A camera gimbal's crossbar joins the roll motor to the two arms that hold the tilting camera. Datum is where roll and tilt axes cross; x sideways, y aft, z up.

The roll motor's face lies at y = 110, with four M3 threads on a 30 mm circle at 45°. Cables come through its 12 mm hollow shaft. The arms' inner faces are at x = -113 and 107. Each has a groove 1.5 mm deep and 12.06 mm wide, centred on y = 104, and M3 screws at z = ±6. A 4 mm dowel, pressed in at x = 41, z = 0, points aft as the roll stop. Two cable clips sit in front, on M2.5 screws at x = ±84, z = 5.

Camera and cradle weigh 1.5 kg, centred near the datum. A hard landing brings 20 g, or 300 N vertically. Outdoors; 60 a year.

Weight ahead of the bar twists it as well as bending it. Half of 300 N, 104 mm ahead, is 15.6 N m of torsion on each side.

The bar is milled from 7075-T6, 223 × 22 × 12 mm, so its ends fill the arms' grooves and stand square. Two pockets, 15 mm high, are cut from behind and leave a 3 mm web in front with 3.5 mm edges. Treated as an open channel, that sees about 15,600 × 3.5 / 455 = 120 MPa in shear. The pockets' closed ends make it stiffer than this sum says.

The web stays in front because the clips need thread there. The metal is left solid round the stop dowel at x = 41, whose hole is reamed 0.02 mm under size. A 42 mm boss carries the motor screws and a 12 mm cable bore. The ends are tapped in a jig.

The model, in FreeCAD:

```python
"""Yoke bar."""

import FreeCAD as App
import Part
from FreeCAD import Vector
from math import cos, radians, sin

PIN_PRESS = 0.02
BAR_Y, BAR_H, BAR_SCREW_Z = (98, 110), 22, 6
GIMBAL_PCD = 30
GIMBAL_BORE = 12
YOKE_X = (-113, 107)
SEAT_DEPTH = 1.5
BAR_CLIP_X, BAR_CLIP_Z = (-84, 84), 5
STOP_D = 4
ROLL_STOP_R = 41
X = Vector(1, 0, 0)
Y = Vector(0, 1, 0)
SIDES = (1, -1)
PITCH = {2: 0.4, 2.5: 0.45, 3: 0.5, 4: 0.7, 5: 0.8, 6.35: 1.27}
CLEAR = {2.2: 2.4, 2.5: 2.8, 3: 3.4, 4: 4.5, 5: 5.5}


def bore(at, along, d, depth):
    """A round hole from its mouth."""
    return Part.makeCylinder(d / 2, depth, Vector(*at), along)


def tapped(at, along, d, length, through=False):
    holes = [bore(at, along, d, length)]
    if not through:
        holes.append(bore(at, along, d - PITCH[d], length + 3 * PITCH[d]))
    return holes


def slot(length, width, x, start, end):
    """A slot along x, cut from start to end in y."""
    r = width / 2
    x1, x2 = x - length / 2 + r, x + length / 2 - r
    a, b = Vector(x1, start, -r), Vector(x2, start, -r)
    c, d = Vector(x2, start, r), Vector(x1, start, r)
    wire = Part.Wire([
        Part.LineSegment(a, b).toShape(),
        Part.Arc(b, Vector(x2 + r, start, 0), c).toShape(),
        Part.LineSegment(c, d).toShape(),
        Part.Arc(d, Vector(x1 - r, start, 0), a).toShape(),
    ])
    return Part.Face(wire).extrude(Vector(0, end - start, 0))


def four(u, v):
    return [(a * u, b * v) for a in SIDES for b in SIDES]


def polar(radius, angle):
    return radius * cos(radians(angle)), radius * sin(radians(angle))


def bolt_circle(diameter):
    return four(*polar(diameter / 2, 45))


GIMBAL_SCREWS = bolt_circle(GIMBAL_PCD)
BAR_MID = sum(BAR_Y) / 2
BAR_T = BAR_Y[1] - BAR_Y[0]
BAR_X = (YOKE_X[0] - SEAT_DEPTH, YOKE_X[1] + SEAT_DEPTH)


def make_yoke_bar():
    bar = Part.makeBox(BAR_X[1] - BAR_X[0], BAR_T, BAR_H, Vector(BAR_X[0], BAR_Y[0], -BAR_H / 2))
    bar = bar.fuse(bore((0, BAR_Y[0], 0), Y, 42, BAR_T)).removeSplitter()
    corners = [
        e for e in bar.Edges
        if 10 < abs(e.CenterOfMass.x) < 20 and e.BoundBox.YLength > BAR_T / 2
    ]
    bar = bar.makeFillet(6, corners)

    # from behind
    pockets = [slot(44, 15, 72, BAR_Y[0] + 3, BAR_Y[1]), slot(76, 15, -62, BAR_Y[0] + 3, BAR_Y[1])]
    pockets.append(bore((0, BAR_Y[0], 0), Y, GIMBAL_BORE, BAR_T))

    holes = [bore((x, BAR_Y[0], z), Y, CLEAR[3], BAR_T) for x, z in GIMBAL_SCREWS]
    holes.append(bore((ROLL_STOP_R, BAR_Y[1], 0), -Y, STOP_D - PIN_PRESS, BAR_T))
    for x, way in zip(BAR_X, SIDES):
        for s in SIDES:
            holes += tapped((x, BAR_MID, s * BAR_SCREW_Z), X * way, 3, 9)
    for x in BAR_CLIP_X:
        holes += tapped((x, BAR_Y[0], BAR_CLIP_Z), Y, 2.5, 3, through=True)

    return bar.cut(pockets).cut(holes).removeSplitter()


result = make_yoke_bar()
Part.show(result)
```
